A sliding jaw is to push an instrument's moulded plinth rearwards with 580 N. Datum: the front edge and underside of the plate it slides in; x forward, z up.
- The plate is 4 mm thick, with a slot 60 mm wide and 14.5 mm deep, corners R3. The jaw may move only in x.
- The plinth stands on the plate, its front face at x = -4 or up to 1 mm further in. The housing overhangs at z = 10.
- For loading, the jaw moves 1.5 mm past flush.
- An M4 screw on the slot's centre line, z = -2, pulls it in. Its head is 9 mm wide and 3 mm high. A 9 mm retaining ring sits 2.75 mm behind the head and must go on from below.
- The screw's fixed thread is in a lug 24 mm wide, behind the slot.
- Below, 72 mm of width is free down to z = -9.

600 a year, wiped with ethanol.

The slot's own edges can guide the jaw, so I mill a groove 4.1 mm high into each end of a 66 mm wide block of 6061-T6 and hard anodise it. The push acts above the screw and tries to tip the block. Two tails therefore run back under the plate, 24.5 mm from the outer face, and hold the cocking to about 0.2 degrees. They pass on either side of the lug.

A lip 3.5 mm deep bears on the plinth. Across its width 580 N makes only about 3 MPa, which suits moulded plastic. Its inner top edge is chamfered 1 mm to lead the plinth in. The web behind the lip lies 0.2 mm below the plate's top, so the plinth never rests on it.

The screw's head sinks into a 10 mm counterbore, 4 mm deep, and pulls on a 2.5 mm wall. That leaves the ring 0.25 mm of play. Behind the wall a pocket open to below lets the ring be clipped on.

The part in OpenSCAD (millimetres):

```openscad
// Front anchor. x = 0 is the jaw's own outer face, z = 0 the plate's underside.
// Clamped on a plinth at x = -4, the outer face stands 0.5 mm inside the plate's front edge (FRONT_INSET).
// BASE_FRONT and SEAT_FRONT count from an origin further back; only their difference matters here.

$fn = 96;

BASE_T = 4;
BASE_FRONT = 125;
CUT_R = 3;
WALL_R = 2.1;
RIB_W = 3;
SEAT_FRONT = BASE_FRONT - RIB_W;
SEAT_PLAY = 1;  // the module's plinth is this much shorter and narrower than the seat
CUT_DEPTH = 14.5;
CUT_W = 60;
ANCHOR_W = 66;
ANCHOR_LOW = -8;
ANCHOR_HIGH = 8.3;
LIP_REACH = 3.5;
TONGUE_REACH = 24.5;
JAW_R = 1;
FRONT_INSET = BASE_FRONT - LIP_REACH - (SEAT_FRONT - SEAT_PLAY);
FRONT_SPARE = 1.5;
FRONT_WEB = CUT_DEPTH - FRONT_INSET - FRONT_SPARE;
LIP_LEAD_IN = 1;
GUIDE_PLAY = 0.1;  // before anodising
WEB_W = CUT_W - GUIDE_PLAY;
WEB_TOP = BASE_T - 0.2;
GROOVE_LOW = -GUIDE_PLAY / 2;
GROOVE_W = BASE_T + GUIDE_PLAY;
// two tails run under the base and keep the jaw from cocking
TAIL_REACH = TONGUE_REACH;
TAIL_W = 6;
TAIL_R = 6.5;
AXIS_Z = -2;
CBORE_D = 10;
CBORE_DEPTH = 4;
BORE_D = 5.5;
THRUST_T = 2.5;
CLIP_ROOM_W = 14;
CLIP_ROOM_Z = 2.9;
EPS = 0.01;

reach = LIP_REACH;
web_l = FRONT_WEB;
jaw_z = GROOVE_LOW + GROOVE_W;

// Rounded rectangle that runs back from x = 0, centred on y.
module rounded_back(l, w, r) {
    hull()
        for (x = [-l + r, -r], y = [-w / 2 + r, w / 2 - r])
            translate([x, y]) circle(r);
}

module body_plan() {
    difference() {
        rounded_back(TAIL_REACH, ANCHOR_W, JAW_R);
        translate([-web_l, 0])
            rounded_back(2 * TAIL_REACH, ANCHOR_W - 2 * TAIL_W, TAIL_R);
    }
}

module web_plan() {
    hull() {
        translate([-CUT_R, -WEB_W / 2]) square([CUT_R, WEB_W]);
        for (y = [-WEB_W / 2 + CUT_R, WEB_W / 2 - CUT_R])
            translate([-web_l + CUT_R, y]) circle(CUT_R);
    }
}

module web() {
    difference() {
        translate([0, 0, GROOVE_LOW - EPS])
            linear_extrude(GROOVE_W + 2 * EPS) web_plan();
        // behind a short lip the web lies just under the module's seat
        translate([-reach - web_l, -ANCHOR_W / 2, WEB_TOP])
            cube([web_l, ANCHOR_W, GROOVE_W]);
    }
}

module jaw() {
    difference() {
        translate([0, 0, jaw_z])
            linear_extrude(ANCHOR_HIGH - jaw_z) rounded_back(reach, ANCHOR_W, JAW_R);
        translate([-reach, 0, ANCHOR_HIGH])
            rotate([90, 0, 0])
                linear_extrude(ANCHOR_W + 2 * EPS, center = true)
                    circle(LIP_LEAD_IN, $fn = 4);
    }
}

module clip_room() {
    translate([-CBORE_DEPTH - THRUST_T, 0, ANCHOR_LOW - EPS])
        linear_extrude(CLIP_ROOM_Z - ANCHOR_LOW + EPS)
            rounded_back(CLIP_ROOM_W, CLIP_ROOM_W, WALL_R);
}

module bore() {
    translate([EPS, 0, AXIS_Z])
        rotate([0, -90, 0]) {
            cylinder(d = BORE_D, h = web_l + EPS);
            cylinder(d = CBORE_D, h = CBORE_DEPTH + EPS);
        }
}

difference() {
    union() {
        translate([0, 0, ANCHOR_LOW])
            linear_extrude(GROOVE_LOW - ANCHOR_LOW) body_plan();
        web();
        jaw();
    }
    clip_room();
    bore();
}
```
